Under each leg of a conveyor stand, this part spreads the load on a concrete floor and lets the stand be bolted down. An M20 × 2.5 threaded stem comes down on its axis, and a 10 mm high lock nut, 30 mm across flats, tightens against its top.

Above it is the leg's end plate, 72 × 48 mm and centred on the stem. The foot may end up turned to any angle under that plate, and the fitter must still drill and drive M8 floor anchors straight down past it. A cross member 68 mm wide, centred on the stem, runs from the leg to the stand's other leg, with its underside about 170 mm above the floor on one stand and 265 mm on the other. With conveyor and goods at about 56 kg and the stand rocking on two feet, one foot carries 275 N. At most 25 mm of height is available under the lock nut. The hall is dry, and 4,000 feet are used a year.

The end plate's corners reach 43 mm from the stem, so the four anchor holes go on a 54 mm radius. Whichever way the foot is turned, their centres stay more than 10 mm outside the plate, enough for a socket. That leads to a disc of 136 mm diameter. The cross member reaches 34 mm to each side of the stem, so one hole always lies under it or, with the foot turned near 45°, two lie at its edges. A hammer drill does not fit there with the stand in place. The anchors go in the two or three holes left, which is enough to keep so light a stand from shifting.

The disc is 5 mm thick and thins at the rim. The hub is 21 mm high, which gives the M20 thread about one diameter of length, and its top is wide enough for the lock nut's corners. A solid hub would be a thick lump in a casting, so it is hollowed from below into two rings about 3 to 4 mm thick under a 4 mm top.

Die casting in A380 aluminium suits 4,000 a year and forms the tapered anchor holes directly. Only the thread is machined. A 0.3 mm flat on the rim is for the gate. The foot is powder coated.

CAD program (OpenSCAD, mm):

```openscad
// Foot.

$fn = 96;

FOOT_D = 136;
FOOT_T = 5;
FOOT_H = 21;
ANCHOR_R = 54;
GATE_FLAT = 0.3;
STEM_D = 20;
FILLET_R = 1.2;
eps = 0.01;

function unit(v) = v / norm(v);

// arc of radius r that rounds corner p between its neighbours a and b
function fillet(a, p, b, r, steps = 16) =
    let (
        u = unit(a - p),
        v = unit(b - p),
        half = acos(u * v) / 2,
        c = p + unit(u + v) * r / sin(half),
        mid = atan2(p[1] - c[1], p[0] - c[0]),
        sweep = sign(cross(u, v)) * (90 - half)
    )
    [for (i = [0 : steps])
        let (t = mid + sweep * (1 - 2 * i / steps))
        c + r * [cos(t), sin(t)]];

// points are [x, y, corner radius]
function rounded(pts) =
    let (n = len(pts), xy = [for (p = pts) [p[0], p[1]]])
    [for (i = [0 : n - 1])
        each pts[i][2] == 0
            ? [xy[i]]
            : fillet(xy[(i + n - 1) % n], xy[i], xy[(i + 1) % n], pts[i][2])];

module section() {
    polygon(rounded([
        [8, 0, 0],
        [13, 0, 0],
        [13.7, FOOT_H - 4, FILLET_R],
        [18, FOOT_H - 4, FILLET_R],
        [21, 0, 0],
        [FOOT_D / 2, 0, 0],
        [FOOT_D / 2, 3, 0],
        [FOOT_D / 2 - 1, FOOT_T, FILLET_R],
        [24, FOOT_T, FILLET_R],
        [21.5, FOOT_H, FILLET_R],
        [8.6, FOOT_H, 0],
    ]));
}

module anchors() {
    for (a = [0 : 90 : 270])
        rotate([0, 0, a])
            translate([ANCHOR_R, 0, -eps])
                cylinder(h = FOOT_T + 2 * eps, r1 = 4.5, r2 = 4.9);
}

// flat for the gate
module gate() {
    translate([FOOT_D / 2 - GATE_FLAT, -FOOT_D / 2, -1.5 * FOOT_H])
        cube([5, FOOT_D, 3 * FOOT_H]);
}

module foot_casting() {
    difference() {
        rotate_extrude($fn = 256) section();
        anchors();
        gate();
    }
}

module stem() {
    translate([0, 0, -eps])
        cylinder(h = FOOT_H + 2 * eps, d = STEM_D);
}

difference() {
    foot_casting();
    stem();
}
```
